This is the body of a single-use 5 mL syringe: it holds the liquid, shows the dose and takes the fingers' pull. Distances run back from the zero mark.

- Plunger: a soft seal, 12.6 mm in free diameter, with a 20° conical front whose edge reads the dose. It needs a bore between 11.8 and 12.3 mm.
- A stop disc follows, its rear face 5.7 mm behind that edge. It is 11.4 mm across, with two lobes at 11.85 ± 0.05 mm. The barrel must catch the lobes at least 10% past 5 mL and let them snap in at assembly.
- The thumb disc's front lies 76 mm back at zero. Leave at least 10 mm for fingers.
- Front: ISO 80369-7 male slip cone.
- Marks every 0.2 mL, at least 1.5 mm apart, doses within 0.1 mL; 0.075 mL trapped at most.
- 3 bar inside, with 35 N on the finger grip, which is 30 mm wide at most.
- 5 to 40 °C, ethanol wipes, one sterilisation by gas or radiation.
- 20 million a year.

The seal tolerates little change of bore, and that governs the moulding. Clear medical polypropylene is injected round one polished core with 0.16° of draft, so the bore runs from 11.94 mm at zero to 12.18 mm at 5 mL. The stroke is 43.8 mm and the marks stand 1.75 mm apart. They are 0.03 mm deep with sloping flanks, so the cavity needs no slides. Bare marks have to be counted, and a dose can then be misread by a whole millilitre. So the figures 0 to 5, 3 mm high, are printed at the long marks' free ends, clear of the short marks, in a UV-cured ink that withstands ethanol and the sterilisation. They stand upright with the nozzle up, their tops level with the marks: the tube ends 0.9 mm ahead of the zero mark, and a 0 centred on it would need 1.5 mm. The tube is corona treated first, as ink doesn't hold on bare polypropylene. The flange looks the same after half a turn, so the printing machine finds the marked side by camera.

The floor has the seal's 20° cone, which leaves little more than the nozzle's 0.043 mL. A bead of 11.7 mm near the mouth overlaps the lobes by 0.15 mm on the diameter. Its ramp is long toward the mouth, for entry, and short behind, for holding. It strips off the core at 4.7% of stretch.

The flange is 26.8 mm long and 2 mm thick. With 17.5 N at each wing's end, its root sees 17.5 × 6.4 / 8.5 mm³ = 13 MPa. Low ribs give the fingers grip. The mouth ends 12.4 mm short of the thumb disc.

The model, in CadQuery:

```python
"""Barrel; z = 0 at its mouth and runs forward to the nozzle, with the zero mark at ZERO_Z."""

from math import pi, radians, tan
import cadquery as cq

LUER_TAPER = 0.06  # on the diameter
LUER_TIP_D = 3.97
BORE = 12.06  # half way along the scale
BARREL_D = 13.6  # at the shoulder
BARREL_DRAFT = tan(radians(0.2))  # of the tube, in polished steel
BORE_DRAFT = tan(radians(0.16))  # the least that the polished core allows, so that the stopper seals and the catches run free all along
ZERO_Z = 63.6  # rim of the floor, level with the zero tick
CONE = tan(radians(20))  # slope of the floor and of the stopper's front
SHOULDER_Z, SHOULDER_R, FLOOR_R = ZERO_Z + 0.9, 0.5, 0.5
NOZZLE_Z, NOZZLE_L, NOZZLE_R, NOZZLE_EDGE_R = 76.2, 10.0, 1.0, 0.2
OUTLET_D, THROAT_D = 2.0, 2.5  # the nozzle's passage
BEAD_Z, BEAD_D, BEAD_RAMP, BEAD_BACK, BEAD_ROOT_R = 6.6, 11.7, 1.2, 0.3, 0.6  # keeps the plunger in, and strips off the core at 4.7% of stretch
MOUTH_LEAD_D, MOUTH_LEAD_L = 13.0, 1.0  # lead-in for the stopper
FLANGE_L, FLANGE_W, FLANGE_END, FLANGE_T = 26.8, 17.0, 9.0, 2.0
FLANGE_SIDE_R, FLANGE_CORNER_R, FLANGE_EDGE_R, FLANGE_DRAFT = 10.0, 2.5, 0.4, 2
RIM_W, COLLAR_W = 0.9, 0.5  # smooth margins round the grip ribs
GRIP_X, GRIP_PITCH, GRIP_COUNT, GRIP_W, GRIP_H = 8.8, 0.8, 9, 0.4, 0.15
SPOT_X, SPOT_D, NOTCH_R = 10.4, 3.8, 0.8  # a smooth spot among each wing's ribs, and a notch in its end
CAPACITY, DIVISIONS, LONG_EVERY = 5000, 25, 5  # cubic mm; ticks of 0.2 mL, a long one each mL
STROKE = CAPACITY / (pi * BORE**2 / 4)
FLOOR_D = BORE - STROKE * BORE_DRAFT  # the bore at zero; evenly spaced ticks read true within 0.03 mL
BARREL_FOOT_D = BARREL_D + 2 * SHOULDER_Z * BARREL_DRAFT
TICK_W, TICK_FLANK, TICK_ARC = 0.45, 45, 30
TICK_DEPTH = 0.03


def half_section(points, rounded):
    """An outline of (radius, z) to revolve about Z; rounded gives corners their radii."""
    section = cq.Sketch().polygon([*points, points[0]])
    for corner, radius in rounded.items():
        section = section.vertices(cq.selectors.NearestToPointSelector(corner)).fillet(radius).reset()
    return section


def on_bore(z):
    return FLOOR_D / 2 + (ZERO_Z - z) * BORE_DRAFT, z


def on_tube(z):
    return BARREL_D / 2 + (SHOULDER_Z - z) * BARREL_DRAFT, z


def barrel_outside():
    """Tube, shoulder and luer male cone."""
    root = (LUER_TIP_D / 2 + LUER_TAPER / 2 * NOZZLE_L, NOZZLE_Z - NOZZLE_L)
    foot, shoulder, tip = on_tube(0), on_tube(SHOULDER_Z), (LUER_TIP_D / 2, NOZZLE_Z)
    return half_section([(0, 0), foot, shoulder, root, tip, (0, NOZZLE_Z)], {shoulder: SHOULDER_R, root: NOZZLE_R, tip: NOZZLE_EDGE_R})


def barrel_inside():
    """Lead-in, bead, bore, floor and outlet."""
    throat = (THROAT_D / 2, ZERO_Z + (FLOOR_D - THROAT_D) / 2 * CONE)
    mouth = [(0, 0), (MOUTH_LEAD_D / 2, 0), on_bore(MOUTH_LEAD_L)]
    bead = [on_bore(BEAD_Z - BEAD_RAMP), (BEAD_D / 2, BEAD_Z), on_bore(BEAD_Z + BEAD_BACK)]
    floor = [on_bore(ZERO_Z), throat]
    return half_section([*mouth, *bead, *floor, (OUTLET_D / 2, NOZZLE_Z), (0, NOZZLE_Z)], {bead[-1]: BEAD_ROOT_R, **dict.fromkeys(floor, FLOOR_R)})


def flange_outline():
    x, y = FLANGE_L / 2, FLANGE_END / 2
    return (
        cq.Sketch()
        .polygon([(x, -y), (x, y), (0, FLANGE_W / 2), (-x, y), (-x, -y), (0, -FLANGE_W / 2), (x, -y)])
        .vertices("<Y or >Y")
        .fillet(FLANGE_SIDE_R)
        .reset()
        .vertices("<X or >X")
        .fillet(FLANGE_CORNER_R)
        .reset()
    )


def flange_wings():
    """The ribbed field of each wing, between the flange's rim and the tube."""
    return (
        flange_outline()
        .wires()
        .offset(-RIM_W, mode="i")
        .reset()
        .circle(BARREL_FOOT_D / 2 + COLLAR_W, mode="s")
        .push([(-SPOT_X, 0), (SPOT_X, 0)])
        .circle(SPOT_D / 2, mode="s")
        .reset()
    )


# finger flange, tube and nozzle
outside = cq.Workplane("XZ").placeSketch(barrel_outside()).revolve(360, (0, 0, 0), (0, 1, 0))
inside = cq.Workplane("XZ").placeSketch(barrel_inside()).revolve(360, (0, 0, 0), (0, 1, 0))
barrel = (
    cq.Workplane("XY")
    .placeSketch(flange_outline())
    .extrude(FLANGE_T, taper=FLANGE_DRAFT)
    .faces("|Z")
    .edges()
    .fillet(FLANGE_EDGE_R)
    .union(outside)
    .edges(cq.selectors.NearestToPointSelector((0, 0, FLANGE_T)))
    .fillet(FLANGE_EDGE_R)
    .cut(inside)
)

# grip ribs and notches on the wings
wings = cq.Workplane("XY", origin=(0, 0, FLANGE_T)).placeSketch(flange_wings()).extrude(GRIP_H)
ribs = (
    cq.Workplane("XY", origin=(GRIP_X, 0, FLANGE_T))
    .rarray(GRIP_PITCH, 1, GRIP_COUNT, 1)
    .rect(GRIP_W, FLANGE_W)
    .extrude(GRIP_H)
    .mirror("YZ", union=True)
    .intersect(wings)
)
notches = cq.Workplane("XY", origin=(0, 0, FLANGE_T)).rarray(FLANGE_L, 1, 2, 1).sphere(NOTCH_R)
barrel = barrel.union(ribs).cut(notches)

# graduation, facing -Y; the figures 0 to 5 are printed at the long marks' free ends
ticks = [on_tube(ZERO_Z - i * STROKE / DIVISIONS) for i in range(DIVISIONS + 1)]
for every, arc in ((1, TICK_ARC), (LONG_EVERY, 2 * TICK_ARC)):
    profiles = cq.Sketch().push(ticks[::every]).trapezoid(TICK_W + 2 * TICK_DEPTH, 2 * TICK_DEPTH, TICK_FLANK, angle=90)
    grooves = (
        cq.Workplane("XZ")
        .placeSketch(profiles)
        .revolve(arc, (0, 0, 0), (0, 1, 0))
        .rotate((0, 0, 0), (0, 0, 1), -90 - TICK_ARC)
    )
    barrel = barrel.cut(grooves)

result = barrel
```
